Sixteen magnets, each 45 x 17 mm, flat below and 5 mm thick at the crown, must turn at 3,354 rpm inside a 65.6 mm stator bore with 0.8 mm of air over their middles, carried by a hollow shaft that a 44 mm sleeve slides through. Counting from the shaft's rear end, a hub takes it in a 51 mm socket 14 mm deep, to be shrunk on; the stator's iron runs from 119 to 209 mm; and a bearing of 50 mm bore and 7 mm width starts at 226 mm. Peak torque is 15.6 N m, the shaft must be balanced after the magnets are on, and spent grease inside may leave only at the front. Plan for 500 a year.

The shaft is also the magnets' return path, so it must be magnetic steel. Drawn S355 tube, turned inside and out, gives that cheaply; torque hardly loads it.

- Bore 46 mm: 1 mm clear of the sleeve all round. No hole breaks the wall, so grease can't reach the magnets.
- Magnet seats: 32.8 − 0.8 − 5 = 27 mm from the axis. Eight flats, 17.2 mm wide, are milled on an indexer into a 59 mm band 90 mm long, two magnets to a flat. The ribs left between them locate the magnets sideways.
- Two collars, 59 mm across and 8 wide, take blind balancing holes. They stand 7 mm from the band, so a cutter up to 14 mm can run out.
- Elsewhere the tube is 53 mm.
- Ends: a 51.06 mm spigot, 0.06 tight in the hub, and a 50.01 mm journal 9 mm long, ground together so that both run true. Total length is 235 mm.

The part in OpenSCAD (millimetres):

```openscad
// Rotor tube. The magnets' yoke; z = 0 is its rear end. Its wall is closed, so spent grease can leave only at the front, ahead of the motor.
// The finished rotor is balanced to G2.5 by drilling blind holes in its two collars.

$fn = 192;

STROKE = 304.8;
OVERTRAVEL = 5;  // from each end of the stroke to its bumper
SHRINK = 0.06;
BEARING_FIT = 0.01;
EDGE = 0.5;  // lead-in chamfer
PILOT_PROUD = 3;
SCRAPER_H = 4;
SEAL_GROOVE = 6.3;
SEAL_WEB = 1.2;
BUSH_SEAT = 20.5;
X_BUSH = PILOT_PROUD - SCRAPER_H - SEAL_WEB - SEAL_GROOVE;
X_STOP = X_BUSH - BUSH_SEAT;
BUMPER_GIVE = 3.6;
X_BUMPER = X_STOP - BUMPER_GIVE;
PAD_T = 8;
NEEDLE_RACE_T = 0.8;
NEEDLE = 2;
STOP_L = PAD_T + 2 * NEEDLE_RACE_T + NEEDLE;
X_COUPLING = X_BUMPER - OVERTRAVEL - STROKE;
NUT_L = 50;
COUPLING_WALL = 4;
X_NUT = X_COUPLING - COUPLING_WALL;
X_HUB = X_NUT - NUT_L - OVERTRAVEL - STOP_L;
HUB_SKIRT = 14;
HUB_SOCKET = 51;
HUB_ROOM = 10;
X_STACK = -194;  // front of the laminations
STACK_L = 90;
ROTOR_D = 53;
ROTOR_BORE = 46;
POLE_D = 59;
POLES = 8;
MAGNET_W = 17;
MAGNET_SEAT = 27;
SEAT_W = MAGNET_W + 0.2;
BALANCE_GAP = 7;  // a collar beyond each end of the magnets
BALANCE_L = 8;
FRONT_BORE = 50;
FRONT_W = 7;
CARRIER_L = 30;
CARRIER_LIP = 3;
WAVE_H = 3;
X_WAVE = X_STACK + CARRIER_L - CARRIER_LIP - WAVE_H;
X_FRONT_BEARING = X_WAVE - FRONT_W;
JOURNAL_L = 9;
X_ROTOR = X_HUB + HUB_ROOM;
ROTOR_L = X_FRONT_BEARING + JOURNAL_L - X_ROTOR;

BORE_EDGE = 0.3;  // chamfer of the bore's rear end
eps = 0.1;

spigot = HUB_SOCKET + SHRINK;
journal = FRONT_BORE + BEARING_FIT;
rear = X_STACK - STACK_L - X_ROTOR;
shoulder = ROTOR_L - JOURNAL_L;

module tube() {
    rotate_extrude()
        polygon([
            [ROTOR_BORE / 2 + BORE_EDGE, 0],
            [spigot / 2 - EDGE, 0],
            [spigot / 2, EDGE],
            [spigot / 2, HUB_SKIRT + 1],
            [ROTOR_D / 2, HUB_SKIRT + 1],
            [ROTOR_D / 2, shoulder],
            [journal / 2, shoulder],
            [journal / 2, ROTOR_L - EDGE],
            [journal / 2 - EDGE, ROTOR_L],
            [ROTOR_BORE / 2 + EDGE, ROTOR_L],
            [ROTOR_BORE / 2, ROTOR_L - EDGE],
            [ROTOR_BORE / 2, BORE_EDGE],
        ]);
}

// A ring on the tube, rooted in its wall
module ring(z, length) {
    translate([0, 0, z])
        linear_extrude(length)
            difference() {
                circle(d = POLE_D);
                circle(d = (ROTOR_BORE + ROTOR_D) / 2);
            }
}

module magnet_seats() {
    for (i = [0 : POLES - 1])
        rotate([0, 0, i * 360 / POLES])
            translate([MAGNET_SEAT, -SEAT_W / 2, rear - eps])
                cube([POLE_D / 2, SEAT_W, STACK_L + 2 * eps]);
}

union() {
    tube();

    // poles between the collars
    ring(rear - BALANCE_GAP - BALANCE_L, BALANCE_L);
    difference() {
        ring(rear, STACK_L);
        magnet_seats();  // with ribs between them
    }
    ring(rear + STACK_L + BALANCE_GAP, BALANCE_L);
}
```
